Each side bay of a driverless pallet truck needs a level floor halfway up. It carries a battery or power pack on top and a sprung castor below. Two a truck, mirrored; 600 a year.

Datum: the corner where the inner bulkhead meets the rear cross wall; u runs forward, v outward, in mm. The front wall is at u 206.5. A slanted wall runs from (206.5, 44) to (158, 210.5). The side wall is at v 210.5 back to u 11, then steps in to (0, 194).

- Castor, with a 4 thick top plate: four M6 on a 48 square about (49, 131), screwed from below; up to 1.2 kN upward.
- Tray: four M4, 80 x 192, about (95, 106); up to 11 kg.
- A scanner hood, 76 across, rises through at (130.7, 153.2) and needs 2 clear.
- A converter, 110 x 54, drops through at (105, 47), and cables pass beside it.
- A tapped hole in the front wall at v 27, level with the shelf, needs 7 free behind it.

Dry and indoors.

The outline comes from the walls: a flat S355 plate, laser cut to meet bulkhead, cross wall and skirt, and welded to them. All holes go straight through, so one plate serves both sides when turned over.

It is 10 mm thick so that it can be tapped. The battery covers the castor's screws from above, which rules out nuts; an M6 x 12 through a 4 mm castor plate still has 8 mm of thread.

The hood gets an 80 mm opening. Closed, it would leave only 2 mm of plate before the slanted wall, because that wall is 42 mm from the hood's axis. So the opening runs out to the wall through a 48 mm mouth.

A 146 x 62 window passes the converter and leaves its front end for cables. At the front the inner corner stands 8.5 mm off the wall, which frees the tapped hole. The outer rear corner is cut back from the skirt's bend.

The model, in CadQuery:

```python
"""Shelf, as it lies on the right. x and y are the truck's, with x rearward: the brief's u is -90 - x, and its v is y - 148. z = 0 is halfway through the plate."""

from math import atan2, cos, degrees, radians, sin, tan
import cadquery as cq

SHELL_T = 1.5
BODY_FRONT = -302
FRONT_HALF, BODY_HALF = 200, 367
CORNER_X, STEP_FROM = -253, -96
CORNER_TURN = degrees(atan2(BODY_HALF - FRONT_HALF, CORNER_X - BODY_FRONT))
SHELL_GAP = 3  # to the welded chassis, at the sides and behind
SKIRT_T = 4
SKIRT_R = 5
SKIRT_INSET = (SHELL_T, SHELL_T + 2, SHELL_T + SHELL_GAP)  # from the shell's outside: front, chamfer, side
HOOD_D = 76
SCANNER_ALONG = 120
SCANNER_IN = 49.5
SCANNER_GAP = 2
HOOD_HOLE, HOOD_MOUTH = HOOD_D + 2 * SCANNER_GAP, 48  # the hood rises through the shelf
BAY_HALF, BULKHEAD_T, BULKHEAD_REAR = 138, 10, -80
SHELF_T = 10
SHELF_REAR = BULKHEAD_REAR - BULKHEAD_T
TRAY_X, TRAY_Y, TRAY_HOLES = -185, 254, (80, 192)  # battery on the right, power pack on the left
WINDOW_SIZE = (146, 62)  # in the shelf, over the converter
CASTOR_X = -139
CASTOR_Y = 279
CASTOR_HOLES = 48
CONVERTER_X = -195
CONVERTER_Y = 195

# the inside of the skirt
turn = radians(CORNER_TURN)
front, chamfer_inset, side = (inset + SKIRT_T for inset in SKIRT_INSET)
room_front = BODY_FRONT + front
room_side = BODY_HALF - side
front_corner = (room_front, FRONT_HALF + front * tan(turn) - chamfer_inset / cos(turn))
side_corner = (BODY_FRONT + (room_side - FRONT_HALF) / tan(turn) + chamfer_inset / sin(turn), room_side)

inner = BAY_HALF + BULKHEAD_T
notch = (BODY_FRONT + 14, FRONT_HALF - 12)

# way for the converter and the cables
window = (
    cq.Workplane("XY")
    .box(*WINDOW_SIZE, 2 * SHELF_T)
    .edges("|Z")
    .fillet(10)
    .translate((CONVERTER_X - 8, CONVERTER_Y + 1, 0))
)

# The opening round the scanner's hood, with a mouth toward the chamfer.
hood_room = (
    cq.Workplane(cq.Plane(origin=(BODY_FRONT, FRONT_HALF, 0), xDir=(cos(turn), sin(turn), 0), normal=(0, 0, 1)))
    .moveTo(SCANNER_ALONG, -SCANNER_IN)
    .circle(HOOD_HOLE / 2)
    .extrude(SHELF_T, both=True)
    .moveTo(SCANNER_ALONG, -SCANNER_IN / 2)
    .rect(HOOD_MOUTH, SCANNER_IN)
    .extrude(SHELF_T, both=True)
)

plate = (
    cq.Workplane("XY")
    .polyline([
        (room_front, FRONT_HALF - 12),
        notch,
        (BODY_FRONT + 14, inner),
        (SHELF_REAR, inner),
        (SHELF_REAR, BODY_HALF - 25),
        (STEP_FROM - 14, BODY_HALF - 15),
        (STEP_FROM - 14, room_side),
        side_corner,
        front_corner,
    ])
    .close()
    .extrude(SHELF_T / 2, both=True)
    .edges(cq.selectors.NearestToPointSelector((*notch, 0)))
    .fillet(3)
    .edges(cq.selectors.NearestToPointSelector((*side_corner, 0)))
    .fillet(SKIRT_R)
    .edges(cq.selectors.NearestToPointSelector((*front_corner, 0)))
    .fillet(SKIRT_R)
    .cut(window)
    .cut(hood_room)
)

castor_screws = (
    cq.Workplane("XY", origin=(CASTOR_X, CASTOR_Y, 0))
    .rarray(CASTOR_HOLES, CASTOR_HOLES, 2, 2)
    .circle(6 / 2)
    .extrude(SHELF_T, both=True)
)
tray = (
    cq.Workplane("XY", origin=(TRAY_X, TRAY_Y, 0))
    .rarray(*TRAY_HOLES, 2, 2)
    .circle(4 / 2)
    .extrude(SHELF_T, both=True)
)

result = plate.cut(castor_screws).cut(tray)
```
